The underside cover of a small camera drone closes the battery bay and the camera's bearings. Datum: x from the centre line, y toward the tail, z from the ground; mm.

- Chassis: flat floor at z 22. Holes for 1.7 screws with 3.2 heads, driven from below, at (±26, ±40) and (±13, -53); locating holes of 1.9 at (±21, 39).
- Battery pack, 32 g: slides in from the tail, 32.6 wide, underside z 14.2, front y -11. Its barb, 8 wide and 0.8 high, holds by its rear face at y 58.4 and needs 0.5 of play.
- Camera: 4.4 trunnions on the axis y -64, z 25, x 12 to 14.8, in slots open below. Its body, x ±12, tilts 45° down. An O-ring of 3 x 1 on each trunnion, at x ±13.25 and 5 across, holds the tilt by its squeeze.
- Cooling air must reach the chassis floor.
- Stay within x ±24 for |y| under 30, above z 10.
- 100,000 a year.

One tray can carry the pack, close both bearings and still come off with a screwdriver. I mould it in ABS with 1.1 mm walls, open at the tail. Its inner floor lies at z 14.1, 0.1 mm under the pack.

Four ears reach out to the outer screws. Each is 2.5 mm deep, so a 1.4 mm head sinks flush and still clamps 1.1 mm of plastic. Two bosses inside take the nose screws, and two 1.8 mm pegs on the rear ears locate the cover.

At the camera, saddles 1.9 mm thick rise to z 23.4 and close the slots, with a radius of 2.3 mm for the trunnions' 2.2 mm. That squeezes the O-rings, 2.5 mm in radius, by 0.2 mm. The floor is cut away between them so that the camera can look down.

The latch window, 10 x 5 mm, ends at y 58.9, which gives the barb its 0.5 mm. Five slots of 13 x 1.6 mm ahead of the pack let air in. Everything draws along z, so the mould needs no slides.

The model, in build123d:

```python
"""Belly cover."""

import math
from functools import cache
from build123d import *

WALL = 1.1
DRAFT, LONG_DRAFT = 1.0, 0.6
GAP, LEAD = 0.1, 0.3  # running play a side, lead-in
HEAD_H = 1.4
CLEAR_D = 1.9
WELL_D = 3.6
PEG_D = 1.8
CAMERA_Y, CAMERA_Z = -64, 25
WAIST_FRONT = -40
WAIST_REAR = 28
TAIL_Y = 62
TAIL_R = 38
BELLY_Z, KNUCKLE_Z, FLOOR_Z, SEAM_Z = 13, 15, 22, 28
CHEEK_X = 12.2
CHEEK_WALL = 2
CHEEK_Y = -71.7
CAMERA_BAY_Y = -56
BODY_SCREW, NOSE_SCREW, BELLY_PEG = (26, 40), (13, -53), (21, 39)
BELLY_LEVELS = [(FLOOR_Z, 21.3, 15.3, 18.0), (KNUCKLE_Z, 18.6, 13.2, 17.8), (BELLY_Z, 17.4, 12, 17.2)]  # z; half width at waist, nose and tail
CHIN_Y, CHIN_Z, KEEL_Y = -66, 18.4, -30
VENT_XS, VENT_Y, VENT_L, VENT_W = (-8, -4, 0, 4, 8), -21, 13, 1.6
CRADLE_D = 4.6
SADDLE_Z = 23.4
BARB_Y = 58.4
LATCH_WINDOW = (10, 5)
LATCH_PLAY = 0.5  # the barb passes the window's edge by so much before the pack meets its stop
TRAY_Z = FLOOR_Z + WALL
EAR_Z = FLOOR_Z - WALL
SUB = Mode.SUBTRACT


def lean(height, draft=DRAFT):
    return abs(height) * math.tan(math.radians(draft))


def outline(points, plane=Plane.XY):
    """A closed wire: (x, y) ends a line, and (x, y, x, y) is an arc through the first point to the second."""
    edges, last = [], plane.from_local_coords(points[-1][-2:])
    for point in points:
        end = plane.from_local_coords(point[-2:])
        edges.append(Edge.make_three_point_arc(last, plane.from_local_coords(point[:2]), end) if len(point) == 4 else Edge.make_line(last, end))
        last = end
    return Wire(edges)


def level(z):
    return Plane.XY.offset(z)


def ruled(*wires):
    return Solid.make_loft(wires, ruled=True)


def turned(points):
    """A profile of (r, z), revolved about Z."""
    return Solid.revolve(Face(outline(points, Plane.XZ)), 360, Axis.Z)


def prism(points, z0, z1):
    return Solid.extrude(Face(outline(points, level(z0))), (0, 0, z1 - z0))


def oblong(x0, x1, y0, y1, grow=0):
    x0, x1, y0, y1 = min(x0, x1) - grow, max(x0, x1) + grow, min(y0, y1) - grow, max(y0, y1) + grow
    return [(x0, y0), (x1, y0), (x1, y1), (x0, y1)]


def stadium(length, width):
    a, r = (length - width) / 2, width / 2
    return [(a, -r), (a + r, 0, a, r), (-a, r), (-a - r, 0, -a, -r)]


def block(x0, x1, y0, y1, z0, z1):
    return prism(oblong(x0, x1, y0, y1), z0, z1)


def rib(x0, x1, y0, y1, tip, root, draft=DRAFT):
    """A rib or pocket that has its size at the height tip, and widens toward root."""
    return ruled(outline(oblong(x0, x1, y0, y1), level(tip)), outline(oblong(x0, x1, y0, y1, lean(root - tip, draft)), level(root)))


def peg(x, y, d, tip, root, draft=DRAFT):
    """A boss or cored hole that is d across at the height tip, and widens toward root."""
    plane, height = Plane((x, y, tip), x_dir=(1, 0, 0), z_dir=(0, 0, root - tip)), abs(root - tip)
    return Solid.make_cone(d / 2, d / 2 + lean(height, draft), height, plane) if draft else Solid.make_cylinder(d / 2, height, plane)


def pin(x, y, d, tip, root, lead=LEAD, draft=0):
    """A pin with a lead-in at its tip."""
    way = math.copysign(1, root - tip)
    return Pos(x, y) * turned([(0, tip), (d / 2 - lead, tip), (d / 2, tip + way * lead), (d / 2 + lean(root - tip, draft), root), (0, root)])


def both(*shapes):
    return [s for shape in shapes for s in (shape, shape.mirror(Plane.YZ))]


def four(*shapes):
    return [s for shape in both(*shapes) for s in (shape, shape.mirror(Plane.XZ))]


def tail_y(x):
    return TAIL_Y - TAIL_R + math.sqrt(TAIL_R ** 2 - x ** 2)


def plan(z, waist, nose, tail, nose_y, short):
    """The body's outline from its half widths; the tail stands short of the arc through TAIL_Y."""
    end = tail_y(tail) - short
    front = (waist - (waist - nose) / 4, (nose_y + WAIST_FRONT) / 2)
    rear = (waist - (waist - tail) / 4, (WAIST_REAR + end) / 2)
    return outline([(nose, nose_y), (*front, waist, WAIST_FRONT), (waist, WAIST_REAR), (*rear, tail, end), (0, TAIL_Y - short, -tail, end),
                    (-rear[0], rear[1], -waist, WAIST_REAR), (-waist, WAIST_FRONT), (-front[0], front[1], -nose, nose_y)], level(z))


def belly(inset=0):
    """The belly cover's outer body, or the room inside it, which is open at the tail."""
    nose = CHEEK_Y + 0.8
    levels = [plan(z + (inset if z != KNUCKLE_Z else inset / 2), waist - inset, front - inset, tail - inset, nose - 1, 0.3 + lean(FLOOR_Z - z, 3) - 3 * inset) for z, waist, front, tail in BELLY_LEVELS]
    side = [(nose + inset * 1.3, FLOOR_Z + inset), (CHIN_Y - 2.9 + inset, CHIN_Z + 1.4 + inset * 0.8, CHIN_Y + inset / 2, CHIN_Z + inset),
            ((CHIN_Y + KEEL_Y) / 2, BELLY_Z + 1.4 + inset, KEEL_Y, BELLY_Z + inset), (KEEL_Y, 0), (-90, 0), (-90, FLOOR_Z + inset)]
    return ruled(*levels) - Solid.extrude(Face(outline(side, Plane.YZ.offset(-30))), (60, 0, 0))


def belly_openings():
    x, y = LATCH_WINDOW
    return [rib(-CHEEK_X - GAP, CHEEK_X + GAP, -80, CAMERA_BAY_Y - 2, FLOOR_Z + 3, BELLY_Z, LONG_DRAFT),
            block(-x / 2, x / 2, BARB_Y + LATCH_PLAY - y, BARB_Y + LATCH_PLAY, BELLY_Z - 1, BELLY_Z + WALL),
            *[Pos(x, VENT_Y) * Rot(Z=90) * prism(stadium(VENT_L, VENT_W), BELLY_Z - 1, BELLY_Z + WALL) for x in VENT_XS]]


def ear():
    x, y = BODY_SCREW
    return Pos(x - 4, y) * ruled(outline(stadium(13.6, 5.6), level(EAR_Z - HEAD_H)), outline(stadium(13.8, 5.8), level(FLOOR_Z)))


def screw_wells():
    return [*four(peg(*BODY_SCREW, WELL_D + 0.4, EAR_Z, BELLY_Z)), *both(peg(*NOSE_SCREW, WELL_D + 0.4, EAR_Z, BELLY_Z))]


@cache
def make_belly_cover():
    r = CRADLE_D / 2
    with BuildPart() as part:
        add(belly())
        add(four(ear()))
        add(belly(WALL), mode=SUB)
        add(both(peg(*NOSE_SCREW, WELL_D + 2.4, FLOOR_Z, BELLY_Z) & belly(WALL / 2)))
        # saddles that close the camera's bearings
        saddle = rib(CHEEK_X, CHEEK_X + CHEEK_WALL, CAMERA_Y - r + 0.2, CAMERA_Y + r - 0.2, SADDLE_Z, BELLY_Z)
        add(both(saddle & (belly(WALL / 2) + block(-30, 30, -80, 0, FLOOR_Z, SEAM_Z))))
        with Locations((0, CAMERA_Y, CAMERA_Z)):
            Cylinder(r, 40, rotation=(0, 90, 0), mode=SUB)
        add(belly_openings(), mode=SUB)
        add(screw_wells(), mode=SUB)
        add([*four(peg(*BODY_SCREW, CLEAR_D, BELLY_Z, SEAM_Z, 0)), *both(peg(*NOSE_SCREW, CLEAR_D, BELLY_Z, SEAM_Z, 0))], mode=SUB)
        add(both(pin(*BELLY_PEG, PEG_D, TRAY_Z, FLOOR_Z)))
    return part.part


result = make_belly_cover()
```
